This is the pivot pin of a hand latch. It sits in a 16 mm bore through a lever 24 mm wide, whose middle is slotted 14 mm wide, so only a 5 mm cheek at each end carries it. An M8 draw screw with a 13 mm head crosses the pin at mid-length and pulls on it with up to 1,430 N while the lever swings 150° round it. The user trims the screw with a key, after which it must not creep, and the pin must not wander out of the lever. Outdoor use with some grease; 100 a year.

The pin turns in the lever and is open to weather, so I turn it from stainless bar, 15.94 mm in diameter for a running fit and 24 mm long to end flush.

The screw's head needs a flat to bear on. It is milled 5 mm from the axis and only across the 14 mm slot, which leaves both journals fully round. The 8.5 mm cross hole takes the screw, and the screw in the lever's slot keeps the pin from sliding out.

The hole makes mid-length the weakest place. Taking the pull as a point load, each cheek holds 715 N at 9.5 mm, or 6.8 N m, on a section modulus of about 88 mm³: 77 MPa, which 303 carries easily.

An M5 thread runs in from one end to the cross hole. A set screw there grips the draw screw after trimming and can be reached from the side of the lever.

The part in build123d (millimetres):

```python
"""Trunnion. The draw screw's head bears on its flat"""

from typing import NamedTuple
from build123d import *

X = Vector(1, 0, 0)
Z = Vector(0, 0, 1)
INSERT_D = 12
DRAW_D = 8
DRAW_HOLE = 8.5
LATCH_W = 24
LATCH_SLOT = 14
TRUNNION_D, TRUNNION_FLAT = 16, 5
PITCH = {3: 0.5, 4: 0.7, 5: 0.8, 6: 1, 8: 1.25, INSERT_D: 1.5}  # ISO threads, coarse but for the last


def box(xs, ys, zs, mode=Mode.ADD):
    with Locations((sum(xs) / 2, sum(ys) / 2, sum(zs) / 2)):
        Box(abs(xs[1] - xs[0]), abs(ys[1] - ys[0]), abs(zs[1] - zs[0]), mode=mode)


def turned(*profile, mode=Mode.ADD):
    """Revolves a profile of (diameter, z) about z."""
    with BuildSketch(Plane.XZ) as section:
        Polygon(*[(d / 2, z) for d, z in profile], align=None)
    revolve(section.sketch.faces(), Axis.Z, mode=mode)


class Hollow(NamedTuple):
    """A round hole. kind: drill, tap, ream, bore or mouth; at: the middle of its mouth; out: the way the mouth looks; lead: its chamfer."""
    kind: str
    at: Vector
    out: Vector
    d: float
    depth: float
    through: bool = False
    lead: float = 0

    @property
    def pilot(self):
        """Diameter and depth of the drill that goes first."""
        if self.kind == "tap":
            return round(self.d - PITCH[self.d] + 0.01, 1), self.depth + 2 * PITCH[self.d]
        if self.kind == "ream":
            return round(self.d - (0.2 if self.d < 13 else 0.5), 1), self.depth + 0.5
        return self.d, self.depth


def tapped(d, at, out, depth, through=False):
    return Hollow("tap", Vector(at), out, d, depth, through)


def drilled(d, at, out, depth, through=True):
    return Hollow("drill", Vector(at), out, d, depth, through)


def hole_tool(h):
    mouth = [(0, 0), (h.d + 2 * h.lead, 0), (h.d, -h.lead)] if h.lead else [(0, 0), (h.d, 0)]
    d, depth = h.pilot
    if h.through or h.kind == "bore":
        floor = [(h.d, -h.depth), (0, -h.depth)]
    else:
        floor = [(h.d, -h.depth), (d, -h.depth)] * (d < h.d) + [(d, -depth), (0, -depth - 0.3 * d)]
    with BuildPart() as tool:
        turned(*mouth, *floor)
    return Plane(h.at, z_dir=h.out) * tool.part


def cut_holes(holes):
    add([hole_tool(h) for h in holes], mode=Mode.SUBTRACT)


TRUNNION_PROFILE = [(0, -LATCH_W / 2), (TRUNNION_D - 1, -LATCH_W / 2), (TRUNNION_D - 0.06, 0.5 - LATCH_W / 2), (TRUNNION_D - 0.06, LATCH_W / 2 - 0.5), (TRUNNION_D - 1, LATCH_W / 2), (0, LATCH_W / 2)]
TRUNNION_HOLES = [drilled(DRAW_HOLE, X * TRUNNION_FLAT, X, TRUNNION_FLAT + TRUNNION_D / 2), tapped(5, Z * -LATCH_W / 2, -Z, LATCH_W / 2 - DRAW_D / 3, True)]

with BuildPart() as trunnion:
    turned(*TRUNNION_PROFILE)
    box((TRUNNION_FLAT, TRUNNION_D), (-TRUNNION_D, TRUNNION_D), (-LATCH_SLOT / 2, LATCH_SLOT / 2), Mode.SUBTRACT)
    cut_holes(TRUNNION_HOLES)

result = trunnion.part
```
